Pins are slid into a valve body from outside, and each end of each bore must then be shut, tight against the water and for good. Depths run inward from the flat seating face on the body.

- Thread M14 × 1.25, tapped to 11 mm.
- An O-ring, 14.5 × 1.5 mm, lies in a recess 17.5 mm wide and 1.15 mm deep in the seating face.
- Opposite seating faces are 266 mm apart. The 247 mm pin between them needs 1 mm of end float in all.
- The spot face is 20 mm wide and sunk 3 mm; nothing may stand out of it.
- Test pressure 24 bar; tightened to 10 N m with a common key.
- Wet inside, damp outside, 0 to 80 °C.
- 12,000 a year, at low cost.

The float decides the length: (266 − 247 − 1) / 2 = 9 mm below the face. That only holds if the plug stops at a definite depth, so it has a collar that seats on the flat instead of a taper that jams somewhere. The collar is 19 mm wide. It covers the 17.5 mm recess and squeezes the O-ring from 1.5 to 1.15 mm, or 23%. At 2.5 mm thick it stays under the surface.

With no room for an outside hexagon, the drive is a 6 mm socket, 5 mm deep. At 24 bar the water pushes with 2.4 × π/4 × 17.5² = 580 N, far less than the tightening force of about 4 kN.

Stainless 304 needs no coating. At 12,000 a year cold heading with a rolled thread is cheaper than turning. A neck of 13.2 mm, the thread-rolling blank's diameter, is left under the collar, and the tip is chamfered to start the thread.

The model, in CadQuery:

```python
"""Plug. The collar's underside lies on z = 0."""

import math

import cadquery as cq

PLUG_D, PLUG_PITCH, PLUG_L, PLUG_CHAMFER = 14, 1.25, 9, 0.8
NECK_D = 13.2  # the blank on which the thread is rolled
COLLAR_D, COLLAR_T = 19, 2.5
PLUG_KEY, PLUG_SOCKET = 6, 5

plug = (
    cq.Workplane("XY")
    .circle(COLLAR_D / 2)
    .extrude(COLLAR_T)
    .faces("<Z")
    .workplane()
    .circle(NECK_D / 2)
    .extrude(PLUG_PITCH)
    .faces("<Z")
    .workplane()
    .circle(PLUG_D / 2)
    .extrude(PLUG_L - PLUG_PITCH)
)
plug = plug.faces("<Z or >Z").edges().chamfer(PLUG_CHAMFER)

socket = (
    cq.Workplane("XY", origin=(0, 0, COLLAR_T))
    .polygon(6, PLUG_KEY / math.cos(math.pi / 6))
    .extrude(-PLUG_SOCKET)
)

result = plug.cut(socket)
```
